A sideboard's low shelf spans the whole distance between its end frames and must look straight. This member runs beneath the shelf's centre line to stiffen it.

Datum: middle of the shelf's length, centre line, underside (mm).
- The shelf is plywood of about 8 GPa, 1,630 × 378 × 25, with its underside 139 above the floor.
- The shelf takes four 8 mm dowels, 13 deep, at ±224 and ±672 along the centre line.
- At each end a slat face stands at ±815, bored 13.5 deep for two 8 mm dowels that enter it by 13, at ±9 from the centre line, 18 below the shelf.
- All dowels are 32 long.
- Keep at least 90 clear above the floor.
- The shelf carries 250 N, evenly spread, and may sag 2 mm including its own weight.
- 300 a year, for heated rooms.

Alone, the shelf sags 3.6 mm under 250 N (5WL³/384EI, I = 492,000 mm⁴), so it misses the limit before its own weight is counted.

A 36 mm square bar of oak, glued along its full length, acts with the shelf as one section. Stiffness rises about fourfold, and the sag falls to 0.9 mm from the load and about 1.3 mm with the weight of shelf and bar included. The bar leaves 103 mm above the floor, and its end dowels lie at mid-height.

Solid oak suits it: the grain runs along the span, and so narrow a piece hardly moves across. Four dowels locate it on the shelf while the glue sets. Two in each end stop it turning and carry load into the slats. Their bores are 19.5 deep, 0.5 more than the dowels need. The bar is planed, sawn to length and bored in a jig. Its long edges are rounded by 1 mm for hands and dusters.

The model, in CadQuery:

```python
"""Stretcher."""

import cadquery as cq

CASE_W = 1630
EASE = 1
STRETCHER_W = 36                             # square rail under the middle of the shelf
DOWEL_D = 8
DOWEL_L = 32
GLUE_ROOM = 0.5
IN_FACE = 13
PAIR_PITCH, STRETCHER_DOWEL_XS = 18, (-672, -224, 224, 672)    # the pair in each end, and the four dowels into the shelf
BOTH = (-1, 1)

STRETCHER_DOWELS = [(x, 0) for x in STRETCHER_DOWEL_XS]
STRETCHER_END_HOLES = [(k * PAIR_PITCH / 2, 0) for k in BOTH]
HOLE_DEPTH = DOWEL_L - IN_FACE + GLUE_ROOM
MIDDLE = (0, 0, -STRETCHER_W / 2)

result = (
    cq.Workplane("XY", origin=MIDDLE)
    .box(CASE_W, STRETCHER_W, STRETCHER_W)
    .edges("|X")
    .fillet(EASE)
    .faces(">Z")
    .workplane(origin=(0, 0, 0))
    .pushPoints(STRETCHER_DOWELS)
    .hole(DOWEL_D, HOLE_DEPTH)
    .faces("<X")
    .workplane(origin=MIDDLE)
    .pushPoints(STRETCHER_END_HOLES)
    .hole(DOWEL_D, HOLE_DEPTH)
    .faces(">X")
    .workplane(origin=MIDDLE)
    .pushPoints(STRETCHER_END_HOLES)
    .hole(DOWEL_D, HOLE_DEPTH)
)
```
